Just above a left knee, a 20 mm fabric strap passes between the leg and a 9 mm wooden splint. The two must be tied so that neither slides past the other.

- Measured along the strap from the splint's centre line, slots lie from 11.6 to 15.6 mm on both sides. They are 27 mm long and square to the strap.
- The strap crosses the splint at 11° off square, so the splint's edges lie between 26 and 30 mm from the centre line over the strap's width. All edges are rounded 1.5 mm.
- The leg comes within about 6 mm of the splint, and is 122 mm deep and 120 mm wide there. Its middle lies 20 mm in front of the splint's centre line, so at the splint's rear edge the leg is about 28 mm away.
- Pull between strap and splint: 207 N along the strap, in both directions.
- As little as possible should show on the splint's outer face.
- It is fitted once, by hand, after a fitting on the wearer. Two are needed a year.

The pull comes from both directions, so I hold the splint by both edges. One length of black webbing, 20 mm wide and 1.5 mm thick, is woven through the two slots. It starts on the strap behind the splint, goes over the rear edge and down the rear slot, runs along the strap beneath the wood, comes up the front slot and goes over the front edge back to the strap.

From outside only two short tabs show, one at each edge; the middle of the splint stays bare. Underneath there are two layers of 1.5 mm, which fit the 6 mm gap.

It is sewn to the strap between the slots and by a 14 mm foot at each end. If one foot took the whole 207 N, its seam would carry 207 / (14 × 20) = 0.7 N/mm². The width matches the strap, so the seams run edge to edge, and it leaves 3.5 mm at each end of a slot. It is cut to length and stitched by hand after threading.

The model, in CadQuery:

```python
"""Over knee strap keeper. x runs forward along the strap from the splint's centre line, z up across the strap's width.
y = 0 lies inside the leg, 67 from the splint's leg side, which is toward -y.
The splint is INNER_SPLINT; the spine, stay, bands and outer splint are other parts of the brace and do not shape this one."""

from math import asin, atan2, cos, hypot, pi, radians, sin, sqrt, tan
import cadquery as cq

THIGH_LEAN = 24  # from upright
SPLINT_OFFSET, INNER_SPLAY = 72, 4.5  # the splint's outer face at the knee; it opens toward the hip
INNER = cq.Location((0, -SPLINT_OFFSET, 0)) * cq.Location((0, 0, 0), (1, 0, 0), INNER_SPLAY)
SPLINT_WIDTH, SPLINT_TAPER = 58, 1 / 32
PLY, EDGE_R = 9, 1.5
STRAP_WIDTH, STRAP_SLOT, STRAP_WEB = 20, 27, 10  # black loop-faced webbing, the length of its slots, and the wood of a web or bar
KEEPER_FOOT = 14  # a black keeper is woven through both slots of the inner splint, and sewn onto its strap between them and over this much at each end
WEB, WEB_GAP = 1.5, 0.15  # thickness of all tapes, and the pile between two layers
LAYER, BEND = WEB + WEB_GAP, EDGE_R + WEB / 2
STRAP_PLAY = 0.1  # off the wood
GIRTH_ALONG, GIRTH_X, GIRTH_Y, GIRTH_R, GIRTH_HALF, GIRTH_TILT = 53, 20, -1, 61, 60, 11
FRONT, REAR = 1, -1


def station(along):
    """The place square to the leg so far up the thigh from the knee: x forward, z up the leg."""
    return cq.Location((0, 0, 0), (0, 1, 0), -THIGH_LEAN) * cq.Location((0, 0, along))


def strap_plane(along):
    return station(along) * cq.Location((0, 0, 0), (0, 1, 0), GIRTH_TILT)


def in_strap(location):
    """A place's x, y and z in the strap's own plane."""
    return (strap_plane(GIRTH_ALONG).inverse * location).toTuple()[0]


def crossing():
    """How far along its own arm the splint meets the strap."""
    here, further = (in_strap(INNER * station(GIRTH_ALONG + step) * cq.Location((0, PLY / 2, 0)))[2] for step in (0, 1))
    return round(GIRTH_ALONG - here / (further - here))


def edge_at(high):
    """Along the strap, from the splint's centre line to its edge: at the most (high > 0) or at the least, within so much of the strap's middle."""
    tilt = radians(GIRTH_TILT)
    half_width = SPLINT_WIDTH / 2 - SPLINT_TAPER * abs(crossing())
    return half_width / cos(tilt) + high * (tan(tilt) + SPLINT_TAPER)


# A run is (x, y, heading, length, r): a straight (r = 0) or an arc of a strap's middle layer


def ahead(run, far):
    """What is left of a run after so far."""
    x, y, heading, length, r = run
    if not r:
        return x + far * cos(heading), y + far * sin(heading), heading, length - far, r
    turned = heading + far / r
    return x + r * (sin(turned) - sin(heading)), y - r * (cos(turned) - cos(heading)), turned, length - far, r


def after(run, length, r=0):
    """The run that goes on from its end."""
    x, y, heading = ahead(run, run[3])[:3]
    return x, y, heading, length, r


def before(run, length, r=0):
    """The run that leads up to its start."""
    x, y, heading = run[:3]
    return ahead((x, y, heading, 0, r), -length)


def tangent(a, b):
    (x0, y0, r0), (x1, y1, r1) = a, b
    far = hypot(x1 - x0, y1 - y0)
    skew = asin((r1 - r0) / far)
    heading = atan2(y1 - y0, x1 - x0) - skew
    return x0 + r0 * sin(heading), y0 - r0 * cos(heading), heading, far * cos(skew), 0


def taut(pulleys, first_lap, last_lap):
    """The runs from so far round the first pulley to so far round the last."""
    straights = [tangent(a, b) for a, b in zip(pulleys, pulleys[1:])]
    runs = [before(straights[0], first_lap, pulleys[0][2]), straights[0]]
    for straight, (_, _, r) in zip(straights[1:], pulleys[1:]):
        runs += [after(runs[-1], (straight[2] - runs[-1][2]) * r % (2 * pi * abs(r)), r), straight]
    return [*runs, after(runs[-1], last_lap, pulleys[-1][2])]


def stretch(runs, start, length):
    """So much of a strap, from so far along it."""
    found = []
    for run in runs:
        first, last = max(start, 0), min(start + length, run[3])
        if last > first:
            x, y, heading, _, r = ahead(run, first)
            found.append((x, y, heading, last - first, r))
        start -= run[3]
    return found


def beside(run, gap):
    """The run that lies so far to its left."""
    x, y, heading, length, r = run
    x, y = x - gap * sin(heading), y + gap * cos(heading)
    return (x, y, heading, length * (1 - gap / r), r - gap) if r else (x, y, heading, length, r)


def leg_pulley(side):
    """The front or rear of the leg, under the strap."""
    return GIRTH_X + side * (GIRTH_R - GIRTH_HALF), GIRTH_Y, GIRTH_HALF + WEB / 2 + LAYER


def round_web(edge):
    """Two pulleys on the outer face of the wood between a slot and the splint's edge, from rear to front.
    Where the wood slants to the leg, the tape twists to lie flat on it; here it stays square and takes in the slant"""
    place, half, inset = INNER * strap_plane(crossing()), STRAP_WIDTH / 2, EDGE_R - STRAP_PLAY
    start, end = edge_at(-STRAP_WIDTH / 2) - STRAP_WEB, edge_at(STRAP_SLOT / 2)
    centres = [in_strap(place * cq.Location((edge * x, y, z)))
               for x in (start + inset, end - inset) for y in (inset, PLY - inset) for z in (-half, half)]
    xs, outer = [c[0] for c in centres], min(c[1] for c in centres)
    return [(min(xs), outer, BEND), (max(xs), outer, BEND)]


def strap_keeper_runs():
    """From a foot on the strap, over the inner splint's rear edge and down its slot, along the strap, up the front slot, and over the edge to the other foot."""
    radius = leg_pulley(FRONT)[2] + BEND + WEB_GAP / 10  # of the bends' centres, a hair clear of the strap

    def root(x):
        aside = max(abs(x - GIRTH_X) - (GIRTH_R - GIRTH_HALF), 0)
        return x, GIRTH_Y - sqrt(radius**2 - aside**2), -BEND

    webs = [round_web(side) for side in (REAR, FRONT)]
    rear, front = ([root(a[0] - 2 * BEND), a, b, root(b[0] + 2 * BEND)] for a, b in webs)
    return footed([leg_pulley(REAR), *rear, leg_pulley(REAR), *front, leg_pulley(FRONT)], KEEPER_FOOT)


def footed(pulleys, foot):
    """A keeper's runs, with so much before its first bend and after its last."""
    runs = taut(pulleys, foot, foot)
    return stretch(runs, runs[1][3], 2 * foot + sum(run[3] for run in runs[2:-2]))


def ribbon(runs, width, thickness=WEB):
    left = [beside(run, thickness / 2) for run in runs]
    right = [beside(run, -thickness / 2) for run in runs]
    outline = cq.Workplane("XY").moveTo(*left[0][:2])
    for run in left:
        middle, end = (ahead(run, run[3] * share)[:2] for share in (0.5, 1))
        outline = outline.threePointArc(middle, end) if run[4] else outline.lineTo(*end)
    outline = outline.lineTo(*ahead(right[-1], right[-1][3])[:2])
    for run in reversed(right):
        middle, start = ahead(run, run[3] / 2)[:2], run[:2]
        outline = outline.threePointArc(middle, start) if run[4] else outline.lineTo(*start)
    return outline.close().extrude(width / 2, both=True)


result = ribbon(strap_keeper_runs(), STRAP_WIDTH)
```
